- Holds a servo beside an upright axis and sets the tension of the belt between them.
- Datum: screw axis, z = 0 on top of the head block, which is 50 mm in x and 54 mm in y.
- Head block: M3 threads at (±10.5, ±21.5). A bearing cap on it is 28 mm square with 6 mm corner radii.
- The servo hangs below at y = -57: 30 mm pilot, two M4 on a 46 mm circle, 8 mm shaft.
- The belt centres must adjust by ±0.7 mm.
- Pulley hubs start at z = 11.
- A belt cover screws on top with M3, at (±21, 23) and (±21, -73).
- Belt pull at rated torque: 22 N.
- Made 100 times a year.

Moving the whole plate, motor included, tensions the belt without an idler. The four holes for the head block's screws are therefore 4.5 mm for M3, which gives ±0.75 mm. Their 8.5 mm counterbores let the washers move too. Two screws lie inside the belt's loop and two beyond its end, so a key can reach all four with the belt on.

A 37 mm hole surrounds the bearing cap, which measures 34.6 mm over its corners. That leaves 1.2 mm all round, more than the adjustment.

The plate is 10 mm thick, 1 mm below the pulleys, and 50 x 104 mm in plan. It overhangs the head block by 50 mm on the motor side. The underside is milled first, with the motor's 30 H7 pilot 3 mm deep. 6061 gives the M4 and M3 threads enough hold.

CAD program (OpenSCAD, mm):

```openscad
// Belt plate.

$fn = 96;
eps = 0.01;

M3 = 3;
M3_PITCH = 0.5;
M3_TAP_DRILL = 2.5;
M4 = 4;
LEAD_IN = 0.5;
WASHER_M3_D = 7;
Z_WIDTH = 54;
Z_HEAD_H = 50;
BELT_PLATE_L = 104;
BELT_PLATE_T = 10;
BELT_CORNER = 1.5;
BELT_PLATE_MIDDLE = [0, (Z_WIDTH - BELT_PLATE_L) / 2];
LID_HOLES = [42, 96];
BELT_PITCH = 3;
BELT_L = 204;
PULLEY_TEETH = 30;
TENSION_SCREWS = [for (x = [-10.5, 10.5], s = [-1, 1]) [x, s * 21.5]];  // a key passes inside the belt
TENSION_TRAVEL = 1.5;
TENSION_SINK = 4;
Z_CAP_ROOM = 37;
BELT_CENTRES = (BELT_L - PULLEY_TEETH * BELT_PITCH) / 2;
Z_PILOT = 30;
Z_PILOT_DEPTH = 3;
Z_MOTOR_PCD = 46;
Z_SHAFT_WAY = 20;
COVER_TAP_DEPTH = 7;

INPUT_SPOT = [0, -BELT_CENTRES];
LID_SPOTS = [for (x = [-1, 1], y = [-1, 1])
    BELT_PLATE_MIDDLE + [x * LID_HOLES[0] / 2, y * LID_HOLES[1] / 2]];

module through_hole(d) {
    translate([0, 0, -eps])
        cylinder(d = d, h = BELT_PLATE_T + 2 * eps);
}

// A blind hole from the top face
module top_hole(d, depth) {
    translate([0, 0, BELT_PLATE_T - depth])
        cylinder(d = d, h = depth + eps);
}

module blank() {
    translate(BELT_PLATE_MIDDLE)
        linear_extrude(BELT_PLATE_T)
            hull() {
                square([Z_HEAD_H - 2 * BELT_CORNER, BELT_PLATE_L], center = true);
                square([Z_HEAD_H, BELT_PLATE_L - 2 * BELT_CORNER], center = true);
            }
}

// The motor's pilot, with a lead-in
module pilot() {
    translate([0, 0, -eps]) {
        cylinder(d = Z_PILOT, h = Z_PILOT_DEPTH + eps);
        cylinder(r1 = Z_PILOT / 2 + LEAD_IN + eps, r2 = Z_PILOT / 2, h = LEAD_IN + eps);
    }
}

// It carries the motor beside the body, and shifts on four oversize holes to tension the belt.
module belt_plate() {
    difference() {
        blank();

        // head block
        for (spot = TENSION_SCREWS)
            translate(spot) {
                through_hole(M3 + TENSION_TRAVEL);
                top_hole(WASHER_M3_D + TENSION_TRAVEL, TENSION_SINK);
            }

        // bearing cap
        through_hole(Z_CAP_ROOM);

        translate(INPUT_SPOT) {
            // motor shaft
            through_hole(Z_SHAFT_WAY);

            pilot();

            // motor
            for (a = [-45, 135])
                translate(Z_MOTOR_PCD / 2 * [cos(a), sin(a)])
                    through_hole(M4);
        }

        // cover
        for (spot = LID_SPOTS)
            translate(spot) {
                top_hole(M3_TAP_DRILL, COVER_TAP_DEPTH + 2 * M3_PITCH);
                top_hole(M3, COVER_TAP_DEPTH);
            }
    }
}

belt_plate();
```
